A child presses this button on a toy's side wall to move a slider inside.

Measure inward from the wall's outer face, and across and up from the hole's centre, in mm.
- Hole: 7.2 square with 1.6 corner radii, in a wall 1.6 thick at its top; draft brings its inner face 0.1 to 0.2 further in at the hole. The button goes in from inside.
- A ledge lies 3.7 below the centre.
- Slider: its tongue comes in from the front once the button is in place. It lies 7.4 to 10.6 inward, from 3 below the centre to 1.5 above, and ends 3.4 behind the centre.
- Stroke: 3 inward, against 3 to 6 N. The slider's spring returns it.
- Outside, it may stand out 9.6 at most, level with the wheels.
- It must stay in under a 90 N pull.
- 100,000 a year.

The button must pass through the wall from inside yet never come out, so it gets two ears behind the wall. They stand out 1.6 mm each side and are 2.4 mm thick. Under 90 N their shear is 90 / (2 x 2.4 x 5.6) = 3.3 MPa. They sit 0.2 to 0.3 mm clear of the wall, so the slider's own stop sets the rest position.

The body is 6.8 mm square, which leaves 0.2 mm all round in the hole. It stands out 8.1 mm, so 5.1 mm is still proud when pressed, and its outer edges are rounded for the finger.

ABS, injection moulded, is strong enough at these loads. The button is cored from below to 1.6 mm walls so the face doesn't sink. The same core forms a notch right across, with 0.2 mm of play on each side of the tongue. The tongue can thus slide in from the front, and no clip or screw joins the two.

The part in FreeCAD (millimetres):

```python
"""Button, in the toy's coordinates: x runs to the rear, y inward and z up.

The hole's centre is at x = -27.6, z = 50.6, and the wall's outer face at y = -46.4.
"""

import math
import FreeCAD as App
import Part
from FreeCAD import Vector

WALL = 1.6
DRAFT = 0.6  # degrees; the walls of core and notch lean by it
PLAY = 0.2  # between moulded pieces
BLEND = 0.4  # on the ears' corners
OVER = 1  # how far a cut runs past the face that it opens
LEAD_IN = 0.3
BOX_Y = 46.4
BUTTON_X, BUTTON_Z, BUTTON_Y, BUTTON_R = (-31, -24.2), (47.2, 54), (-54.5, -33), 1.4
ARM_Y = (-39, -35.8)
ARM_Z = (47.6, 52.1)
EAR_W, EAR_T, EAR_H = 1.6, 2.4, 5.6  # the button's flange


def grown(span, by):
    return min(span) - by, max(span) + by


def both(half, middle=0):
    return middle - half, middle + half


def oblong(x, y, z, r):
    """A bar that fills the three spans, with its edges along y rounded."""
    bar = Part.makeBox(x[1] - x[0], y[1] - y[0], z[1] - z[0], Vector(x[0], y[0], z[0]))
    return bar.makeFillet(r, [e for e in bar.Edges if e.BoundBox.YLength > 0.1])


def block(x, y, z, angle=DRAFT):
    """A pocket that fills the three spans at its root and narrows upwards."""
    lean = (z[1] - z[0]) * math.tan(math.radians(angle))
    # A wedge narrows along its own y, so it is drawn lying down and then stood up
    wedge = Part.makeWedge(
        x[0], z[0], -y[1], -y[1] + lean, x[0] + lean,
        x[1], z[1], -y[0], -y[0] - lean, x[1] - lean,
    )
    return wedge.rotated(Vector(0, 0, 0), Vector(1, 0, 0), 90)


def button_notch():
    """With play all round the slider's tongue."""
    return block(grown(BUTTON_X, OVER), grown(ARM_Y, PLAY), (BUTTON_Z[0], ARM_Z[1] + LEAD_IN))


def make_button():
    button = oblong(BUTTON_X, BUTTON_Y, BUTTON_Z, BUTTON_R)
    end_edges = [e for e in button.Edges if e.BoundBox.YLength < 0.1]
    button = button.makeFillet(BUTTON_R - 2 * PLAY, end_edges)
    # Ears behind the wall take a pull on the button; it is cored from below, and notched for the slider's tongue
    seat = WALL + 2 * PLAY - BOX_Y
    ears = oblong(grown(BUTTON_X, EAR_W), (seat, seat + EAR_T), both(EAR_H / 2, sum(BUTTON_Z) / 2), BLEND)
    button = button.fuse(ears).removeSplitter()
    core = block(grown(BUTTON_X, -WALL), (BUTTON_Y[0] + WALL, ARM_Y[0] - WALL), (BUTTON_Z[0], BUTTON_Z[1] - WALL))
    return button.cut(core).cut(button_notch())


result = make_button()
Part.show(result)
```
